Along each upright edge of an outdoor cabinet's door, something must keep driven rain and fingers out between door and wall flange. When screwed shut, the two faces are 2.7 mm apart. Twelve door screws pass through this joint at 164 mm pitch, and round each a metal insert's 15 mm head stands on the flange; the screw's ferrule must land on that head, metal to metal. From the line of screws, 14 mm of flat face is free toward the cabinet's middle and 12 mm toward the door's edge, but only 9 mm at the three hinges, where the edge is notched for 108 mm midway between two screws; flat face also runs 18 mm above the top screw and 23 mm below the lowest. The door is opened by hand a few times a year, from -25 to 40 C. Eighty are needed yearly.

The joint closes to a fixed 2.7 mm, because the screws stop metal to metal. A soft strip of 4 mm is therefore squeezed by 1.3 mm, about a third of its thickness, whatever the torque on the screws. Closed-cell EPDM foam gives that squeeze with little force, takes up no water and stays flexible in frost.

The strip is 21 mm wide, centred on the screws, and so stays within the 14 and 12 mm of flat face. At the hinge notches its edge overhangs the door by 1.5 mm; the other 19.5 mm are still squeezed there, and no screw hole lies beside a notch. It is 1840 mm long, 18 mm past the end screws.

Each screw gets a 16 mm hole, which clears the insert's 15 mm head; foam trapped there would hold the ferrule off. That leaves only 2.5 mm of foam on each side of a hole, so the strip is delicate until it is glued to the door.

It is a flat outline with twelve round holes, cut from sheet in one piece, with no joints for water to find.

The part in CadQuery (millimetres):

```python
"""Door seal."""

import cadquery as cq

ROW_PITCH = 164
ROWS = [125 + ROW_PITCH * i for i in range(12)]
HINGE_Z = [ROWS[i] + ROW_PITCH / 2 for i in (0, 5, 10)]
SEAL_T = 4
SEAL_W = 21
SEAL_END = 18
SEAL_HOLE = 16
LOCK_Z = HINGE_Z[1]


result = (
    cq.Workplane("XZ")
    .rect(SEAL_W, ROWS[-1] - ROWS[0] + 2 * SEAL_END)
    .pushPoints([(0, z - LOCK_Z) for z in ROWS])
    .circle(SEAL_HOLE / 2)
    .extrude(SEAL_T / 2, both=True)
)
```
